All switchgear of a tube furnace, 5.3 kg before wiring (heat sinks 1.3, contactors 1.1, the rest 2.9), stands on one upright plate in the cabinet, put in and served from the rear. Forty a year.

Measure up from the floor sheet, sideways from the machine's middle (right positive, seen from the front) and forward from the plate's rear face, in mm. Deck rails cross overhead at 386.5, at −105 and 245. The rear opening is 676 wide between its corner tabs. Fan hatches are lowered 35 ahead of the face.

The gear takes M4 screws: heat sinks at height 308.5, main rail 125.5, terminal rail 283.5, and 660 long wiring ducts at 37.5 and 213.5. An M5 standoff at 314.5 sideways, 365.5 up, carries the clamp of the lid's cable.

Mains stay behind it, except the fans' leads, which pass over its top, and the control panel's loom. Signal pairs are tied to its front and cross only at their devices; one bundle comes down from the deck at 5 sideways, 19 ahead.

Access decides the outline. At 670 mm long the plate passes the 676 mm opening with 3 mm on each side. At 385.5 mm high it leaves 1 mm under the deck rails, which a washer fills at each screw.

It is laser cut from 2 mm galvanised sheet and folded to a channel. The two 30 mm folds stiffen it and take four screws into the floor and two into the rails. They point forward, which leaves the rear face free for the gear, and end 5 mm short of the fan hatches' path. Their six screws thus lie ahead of the plate, and are driven from the front with the control panel off.

Twenty-four holes of 5.4 mm take M4 clinch nuts, so heat sinks, rails and ducts are screwed on from the rear alone. Seven grommet holes let wires cross the plate. Pairs of 7 × 3 mm slots leave bridges in the sheet for cable ties. A notch 30 mm wide in the top fold lets the signal bundle down. One 5 mm hole takes the earth stud, and one of 5.5 mm the screw of the cable clamp's standoff.

CAD program (CadQuery, mm):

```python
"""Mounting plate. A channel on the floor, shimmed to the deck rails; the switchgear's face is y = 0, its foot z = 0.

Forward is -y. The heights among the constants count from the ground, 126.5 under the foot.
"""

import cadquery as cq

SIDES = (-1, 1)
SKIN = 1.5
PLATE = 2
CLEAR = {3: 3.4, 4: 4.5, 5: 5.5, 6: 6.6, 8: 9}
CLINCH_HOLE = {4: 5.4, 5: 6.4, 6: 8.7}
GROMMET_HOLE = 20
SMALL_GROMMET_HOLE = 12
EARTH_STUD = 5
SHIM_T = 1  # washers M5
CORNER_R = 3  # on cut plates
FRAME_Z, DECK_Z = 90, 550
BOX = 35
FRAME_TOP = DECK_Z - PLATE
OPENING_LOW, OPENING_TOP = FRAME_Z + BOX, FRAME_TOP - BOX
PLATE_RAILS = (-105, 245)  # the deck rails that hold the mounting plate
FLOOR_Z = OPENING_LOW + SKIN
STATION_PITCH = 138
STATIONS = [-40 + k * STATION_PITCH for k in (-1, 0, 1)]  # one controller, lamp, stop and start button for each zone
ZONE_L = 300
THROAT_T = 44
BLANKET_T = 8
ZONE_PITCH = ZONE_L + THROAT_T + 2 * BLANKET_T
ZONES = [k * ZONE_PITCH for k in (-1, 0, 1)]
SIGNAL_HOLE = (5, 76)
LID_CABLE_X = 300
MOUNT_L, MOUNT_Y, MOUNT_FOLD, MOUNT_SCREW_Y = 670, 95, 30, 77
MOUNT_FEET = (-300, -100, 100, 300)
MOUNT_EARTH = (100, 420)
SINKS, SINK_Z = [x - STATION_PITCH / 2 for x in STATIONS], 435
SINK_HOLES = (88, 70)
RAIL_Z = 252
RAIL_SCREWS = (-300, -60, 70, 310)
FIELD_RAIL_X = 225
FIELD_RAIL_Z = 410
FIELD_RAIL_SCREWS = (-85, 85)
DUCT_Z, DUCT_SCREWS = (RAIL_Z - 88, RAIL_Z + 88), (-300, 0, 300)
MOUNT_NUTS = [*[(sink + i * SINK_HOLES[0] / 2, SINK_Z + j * SINK_HOLES[1] / 2) for sink in SINKS for i in SIDES for j in SIDES],
              *[(x, RAIL_Z) for x in RAIL_SCREWS], *[(FIELD_RAIL_X + x, FIELD_RAIL_Z) for x in FIELD_RAIL_SCREWS], *[(x, z) for x in DUCT_SCREWS for z in DUCT_Z]]
CONTACTORS = (-250, -130, -10)
LIMITERS = [x + 78 for x in CONTACTORS]
CLIP_SCREW = 14.5
PLATE_CLAMP_Z = 492
PANEL_GROMMET, PANEL_TIE = (150, DUCT_Z[1]), (240, 307)  # the fascia's loom comes through the plate into the upper duct's floor
SIGNAL_Z, SIGNAL_TIES, SIGNAL_LOOP_TIE, LIMITER_TIE_Z = 450, (-315, -190, -32, 88, 200, 315), (-109, 372), 307
RELAY_GROMMETS, LIMITER_GROMMETS = [(x, 482) for x in (-172, -48, 106)], [(x, 193) for x in LIMITERS]
SIGNAL_NOTCH = (30, 19)  # in the plate's top fold, round the middle zone's thermocouple pairs
TIE_SLOT, TIE_BRIDGE = (7, 3), 9  # a tie goes round the bridge between two slots
TIE_BRIDGES = [*[((x, SIGNAL_Z), 0) for x in SIGNAL_TIES], (PANEL_TIE, 0), (SIGNAL_LOOP_TIE, 90), *[((x, LIMITER_TIE_Z), 90) for x in LIMITERS]]

high = OPENING_TOP - SHIM_T - FLOOR_Z
foot = cq.Workplane("XY")
top = cq.Workplane("XY", origin=(0, 0, high))
face = cq.Workplane("XZ", origin=(0, 0, -FLOOR_Z))

# The folded channel, open to the front
hollow = (
    cq.Workplane("XY", origin=(0, -MOUNT_FOLD, PLATE))
    .box(MOUNT_L, MOUNT_FOLD - PLATE, high - 2 * PLATE, centered=(True, False, False))
    .edges("|X and >Y")
    .fillet(PLATE)
)
plate = (
    cq.Workplane("XY", origin=(0, -MOUNT_FOLD, 0))
    .box(MOUNT_L, MOUNT_FOLD, high, centered=(True, False, False))
    .edges("|X and >Y")
    .fillet(2 * PLATE)
    .cut(hollow)
)

# Screw holes in the folds
plate = (
    plate.copyWorkplane(foot)
    .pushPoints([(x, MOUNT_SCREW_Y - MOUNT_Y) for x in MOUNT_FEET])
    .circle(CLEAR[5] / 2)
    .cutBlind(PLATE)
    .copyWorkplane(top)
    .pushPoints([(x, MOUNT_SCREW_Y - MOUNT_Y) for x in PLATE_RAILS])
    .circle(CLEAR[5] / 2)
    .cutBlind(-PLATE)
)

# Round holes in the face
plate = (
    plate.copyWorkplane(face)
    .pushPoints(MOUNT_NUTS)
    .circle(CLINCH_HOLE[4] / 2)
    .cutBlind(PLATE)
    .pushPoints([PANEL_GROMMET])
    .circle(GROMMET_HOLE / 2)
    .cutBlind(PLATE)
    .pushPoints(RELAY_GROMMETS + LIMITER_GROMMETS)
    .circle(SMALL_GROMMET_HOLE / 2)
    .cutBlind(PLATE)
    .pushPoints([MOUNT_EARTH])
    .circle(EARTH_STUD / 2)
    .cutBlind(PLATE)
    .pushPoints([(LID_CABLE_X + CLIP_SCREW, PLATE_CLAMP_Z)])
    .circle(CLEAR[5] / 2)
    .cutBlind(PLATE)
)

# Slots for the ties
for (x, z), turn in TIE_BRIDGES:
    slots = (
        face.transformed(rotate=(0, 0, turn), offset=(x, z, 0))
        .rarray(1, TIE_BRIDGE, 1, 2)
        .slot2D(*TIE_SLOT)
        .extrude(PLATE)
    )
    plate = plate.cut(slots)

notch = (
    cq.Workplane("XY", origin=(ZONES[1] + SIGNAL_HOLE[0], -MOUNT_FOLD, high))
    .rect(SIGNAL_NOTCH[0], 2 * SIGNAL_NOTCH[1])
    .extrude(-PLATE)
    .edges("|Z")
    .fillet(2 * CORNER_R)
)

result = plate.cut(notch)
```
